Between a removable joint and a bonded tip panel, a drone's left wing needs a length of 307 mm, whose chord tapers from 135 to 110 mm, 13% thick with 4% camber and set at 5°, its nose 35 to 34 mm ahead of a straight spar axis. Measured from that axis at the joint, a 12 mm spar tube reaches 294 mm in and a 10 mm tube goes on from it through the far end; a 5 mm pin lies 62 mm behind and 6.3 mm below, 28 mm deep; an 18 by 6 mm connector, 10 mm long, sits 26.5 mm behind and 2.2 mm below, and its cables run on into the tip panel; and a 2 mm index pin crosses into the tip panel 58 mm behind and 7.2 mm below, 7 mm deep. In a 2 g turn this length and the panel beyond it lift 26 N; the workshop can't build taller than 300 mm, though longer pieces may lie down, and ten are needed a year.

The tubes carry the bending, so this piece has only to hold its section and hand the air's load to them. I print it in resin with a 0.7 mm skin. At 307 mm it is too long to stand on end, so it is built standing on its trailing edge.

Four thin ribs, 27, 94, 164 and 234 mm from the joint, locate the 12 mm tube in bores of 12.1 mm. Between them a 3 mm web joins the skins to the tube, with a slightly larger bore that glue fills. Beyond the last rib the web itself holds the tube, and the 10 mm tube leaves through a 10.1 mm bore.

The 5 mm pin stops the wing from twisting about its round spar. It sits in solid material that ends 2 mm past its tip. A boss takes the index pin, which sets the tip panel's angle while its glue cures. Each rib has a slot for the cables.

The part in CadQuery (millimetres):

```python
"""Left outer wing.

x points forward, y outward from the aircraft's middle, and z up from the spar's axis.
That axis lies at x = -12, and the removable joint at y = 266.
"""

import math
import cadquery as cq

BOND = 0.1  # bond line
SEAM = 0.3  # gap between panels that part
DRAIN = 3.2  # lets the resin out of a hollow
LEAD_IN = 0.3
RIB = 1  # printed ribs
DOWEL_D, INDEX_L = 2, 14  # an index pin clocks each joint that has only a round tube through it
WING_WALL = 0.7
TRAILING_EDGE = 1
WING_NOSE, WING_CHORD, WING_THICK, WING_CAMBER, INCIDENCE = 23, 135, 0.13, 0.04, 5
WING_SEAM = 266
WING_SPLIT = 573  # filled joint between two prints
WING_TIP, TIP_CHORD, TIP_NOSE = 900, 83, 21
SPAR_X = -12
SPAR_WEB = 3
OUTER_SPAR = (12, 170, 560)
TIP_SPAR = (10, 520, 700)
PIN_X = -74
PIN_D = 5
WING_PIN_Y = (214, 294)
WING_INDEX_X = -70
DUCT_X, DUCT_Z = -38.5, -2.2  # cable way
OUTER_RIBS = (293, 360, 430, 500)
WING_PLUG = (18, 10, 6)
INDEX_BOSS = 4.4


def block(x, y, z):
    """A box over three ranges; a single number stands for that much to each side."""
    spans = [(-s, s) if isinstance(s, (int, float)) else s for s in (x, y, z)]
    return cq.Workplane(origin=tuple(sum(s) / 2 for s in spans)).box(*(b - a for a, b in spans))


def rod(a, b, d):
    """A cylinder from point a to point b."""
    way = cq.Vector(b) - cq.Vector(a)
    return cq.Workplane(obj=cq.Solid.makeCylinder(d / 2, way.Length, cq.Vector(a), way))


def lead_in(point, way, d, size=LEAD_IN):
    """The chamfer at the mouth of a bore that runs from that point along that way."""
    cone = cq.Solid.makeCone(d / 2 + size, d / 2 - size, 2 * size, cq.Vector(point), cq.Vector(way))
    return cq.Workplane(obj=cone)


class Foil:
    """A section across y: NACA four-digit camber with the -64 thickness."""

    def __init__(self, y):
        out = max(y - WING_SEAM, 0) / (WING_TIP - WING_SEAM)
        self.y = y
        self.nose = WING_NOSE + (TIP_NOSE - WING_NOSE) * out
        self.chord = WING_CHORD + (TIP_CHORD - WING_CHORD) * out
        self.thick = WING_THICK * self.chord
        self.z = 0
        self.z = -self.mid(SPAR_X)

    def mid(self, x):
        f = (self.nose - x) / self.chord
        arch = 1 - ((f - 0.4) / (0.4 if f < 0.4 else 0.6)) ** 2
        return self.z + WING_CAMBER * self.chord * arch - math.tan(math.radians(INCIDENCE)) * (self.nose - x)

    def half(self, x):
        f = min(max((self.nose - x) / self.chord, 0), 1)
        front = 2.969 * math.sqrt(f) - 2.469 * f + 1.754 * f ** 2 - 2.669 * f ** 3
        rear = 3.333 * (1 - f) - 2.778 * (1 - f) ** 2
        return self.thick / 2 * (front if f < 0.4 else rear) + TRAILING_EDGE / 2 * max((f - 0.4) / 0.6, 0) ** 2

    def point(self, x, side=0, wall=0):
        """On the upper (1) or lower (-1) skin, wall inside it; 0 gives the mean line."""
        inset = wall * math.hypot(1, self.half(x - 0.5) - self.half(x + 0.5))
        return cq.Vector(x, self.y, self.mid(x) + side * (self.half(x) - inset))

    def skin(self, x0, x1, side, wall=0):
        steps = [(k / 10) ** 1.5 for k in range(11)]
        points = [self.point(x0 + (x1 - x0) * s, side, wall) for s in steps]
        return cq.Edge.makeSpline(points, parameters=list(range(11)))

    def hollow_end(self, wall):
        x = self.nose - self.chord
        while self.half(x) < wall + 0.5:
            x += 0.25
        return x

    def outline(self):
        points = [self.point(self.nose - self.chord * (k / 9) ** 2, 1 if k < 0 else -1) for k in range(-9, 10)]
        return cq.Wire.assembleEdges([
            cq.Edge.makeSpline(points, parameters=list(range(19))),
            cq.Edge.makeLine(points[-1], points[0]),
        ])

    def room(self, wall):
        ends = self.nose - 2.5, self.hollow_end(wall)
        top, bottom = self.skin(*ends, 1, wall), self.skin(*ends, -1, wall)
        return cq.Wire.assembleEdges([
            top,
            cq.Edge.makeLine(top.endPoint(), bottom.endPoint()),
            bottom,
            cq.Edge.makeLine(bottom.startPoint(), top.startPoint()),
        ])


PIN_Z = Foil(0).mid(PIN_X)
WING_INDEX = Foil(WING_SPLIT).point(WING_INDEX_X)


def span_rib(y, duct_w, duct_h):
    """A rib with its cable way, to be left standing in a room."""
    return (
        cq.Workplane("XZ", origin=(DUCT_X, y, 0))
        .rect(200, 50)
        .pushPoints([(0, DUCT_Z)])
        .slot2D(duct_w, duct_h)
        .extrude(-RIB)
    )


def duct(y0, y1, w, h):
    return cq.Workplane("XZ", origin=(DUCT_X, y0, DUCT_Z)).slot2D(w, h).extrude(y0 - y1)


def plug_seat(y0, y1, grow):
    w, h = WING_PLUG[0] / 2 + grow, WING_PLUG[2] / 2 + grow
    return block((DUCT_X - w, DUCT_X + w), (y0, y1), (DUCT_Z - h, DUCT_Z + h))


def nose_drain(y0, y1, behind=9):
    return rod(*(Foil(y).point(Foil(y).nose - behind) for y in (y0, y1)), DRAIN)


def tail_drain(y0, y1, x=PIN_X - 10):
    return rod(*(Foil(y).point(x) for y in (y0, y1)), DRAIN)


def make_left_outer_wing():
    """From the removable joint to the tip panel."""
    ends = (WING_SEAM + SEAM / 2, WING_SPLIT - BOND / 2)

    room = cq.Workplane(obj=cq.Solid.makeLoft([Foil(y).room(WING_WALL) for y in (ends[0] + 1.5, ends[1] - 1.5)], True))
    # A web between the skins and the spar. The ribs place the spar, and glue fills the gap to the web.
    room = room.cut(block((SPAR_X - SPAR_WEB / 2, SPAR_X + SPAR_WEB / 2), WING_TIP, 20))
    room = room.union(rod((SPAR_X, ends[0] + 1.5, 0), (SPAR_X, OUTER_RIBS[-1], 0), OUTER_SPAR[0] + 3 * BOND))
    for y in OUTER_RIBS:
        room = room.cut(span_rib(y, 24, 6))
    room = (
        room.cut(block((PIN_X - 3.6, PIN_X + 3.6), (0, WING_PIN_Y[1] + 2), 20))
        .cut(plug_seat(WING_SEAM, WING_SEAM + 5, 1.2))
        .cut(block(
            (WING_INDEX.x - INDEX_BOSS / 2, WING_INDEX.x + INDEX_BOSS / 2),
            (WING_SPLIT - INDEX_L / 2 - 1.5, WING_SPLIT),
            20,
        ))
    )

    wing = cq.Workplane(obj=cq.Solid.makeLoft([Foil(y).outline() for y in ends], True)).cut(room)
    for d, _, end in (OUTER_SPAR, TIP_SPAR):
        wing = wing.cut(rod((SPAR_X, 0, 0), (SPAR_X, end + 0.5, 0), d + BOND))
    index_reach = cq.Vector(0, INDEX_L / 2 + 0.5, 0)
    return (
        wing.cut(rod((PIN_X, 0, PIN_Z), (PIN_X, WING_PIN_Y[1], PIN_Z), PIN_D + BOND))
        .cut(lead_in((SPAR_X, ends[0], 0), (0, 1, 0), OUTER_SPAR[0] + BOND))
        .cut(lead_in((PIN_X, ends[0], PIN_Z), (0, 1, 0), PIN_D + BOND))
        .cut(plug_seat(WING_SEAM, WING_SEAM + WING_PLUG[1] + 1, BOND))
        .cut(duct(WING_SPLIT - 3, WING_SPLIT, w=16, h=5))
        .cut(rod(WING_INDEX - index_reach, WING_INDEX + index_reach, DOWEL_D + BOND))
        .cut(lead_in(WING_INDEX, (0, -1, 0), DOWEL_D + BOND, 0.5))
        .cut(nose_drain(WING_SEAM, WING_SPLIT))
        .cut(tail_drain(WING_SEAM - 1, OUTER_RIBS[0] + 2))
    )


result = make_left_outer_wing()
```
